- Purpose: tie two neighbouring sprockets of a bicycle cassette together, hold them 2.2 mm apart face to face, and pass the chain's pull between them.
- Each sprocket is hardened steel, 1.7 mm thick, with a 2.476 mm hole after plating. The hole has a 90° lead-in, 0.1 mm wide, on the side facing the gap.
- The sprockets are pressed together along the axis, a whole row at once. Holes may be slightly out of line.
- The joint must stay tight in both holes, with nothing added after pressing.
- In the gap, chain plates pass 1.8 mm from the axis. A running chain passes 0.3 mm from the smaller sprocket's outer face.
- Worst side load: an estimated 655 N, repeated at every wheel turn.
- Wet, muddy and salty use.
- Quantity: 14.6 million a year.

At 14.6 million a year this is a cold-headed part: a straight shank with one collar and no undercuts.

The collar is 2.2 mm long and sets the gap. At 3.4 mm across it clears the chain plates by 0.1 mm and still overlaps the lead-in's 2.7 mm mouth, so the pressing force has a seat. A 0.1 mm radius at its root fits inside the lead-in.

The wire is headed to 2.46 mm and knurled up to 2.54. Only the crests are tight, by 0.064 mm, which grips without needing a ground hole. Push-out force has to be tested. Bevels of 0.2 mm guide the ends into holes that are a little out of line. The length of 5.6 mm ends flush with both outer faces.

With a lever of 1.3 mm, from mid-gap to 0.2 mm inside the sheet, 655 N bends the 2.46 mm neck to about 580 MPa. Type 420 stainless, hardened to 52 HRC, yields at about 1,400 MPa and resists rust. But the load returns at every wheel turn, so fatigue decides: a smooth, dry bar of this steel endures about 700 MPa, and the knurl, the collar's root and pitting by salt all lower that. The margin is not shown by this sum; the pressed joint has to pass a fatigue test in salt water before the pin is released.

The part in CadQuery (millimetres):

```python
"""Pin."""

import cadquery as cq

SHEET = 1.7
SPACING = 3.9  # 11-speed standard
GAP = SPACING - SHEET
ROOT_R = 0.1  # under a collar
PIN_D = 2.54  # over the crests of the straight knurl that is rolled up from it; the knurl is drawn plain
PIN_LENGTH = SPACING + SHEET
PIN_BEVEL = 0.2
PIN_COLLAR_D = 3.4

pin = (
    cq.Workplane("XY")
    .cylinder(PIN_LENGTH, PIN_D / 2)
    .faces("<Z or >Z")
    .edges()
    .chamfer(PIN_BEVEL)
)
pin = pin.union(cq.Workplane("XY").cylinder(GAP, PIN_COLLAR_D / 2))
pin = (
    pin.edges("%CIRCLE")
    .filter(lambda e: e.radius() < PIN_COLLAR_D / 2 - 0.01 and abs(e.Center().z) < GAP)
    .fillet(ROOT_R)
)

result = pin
```
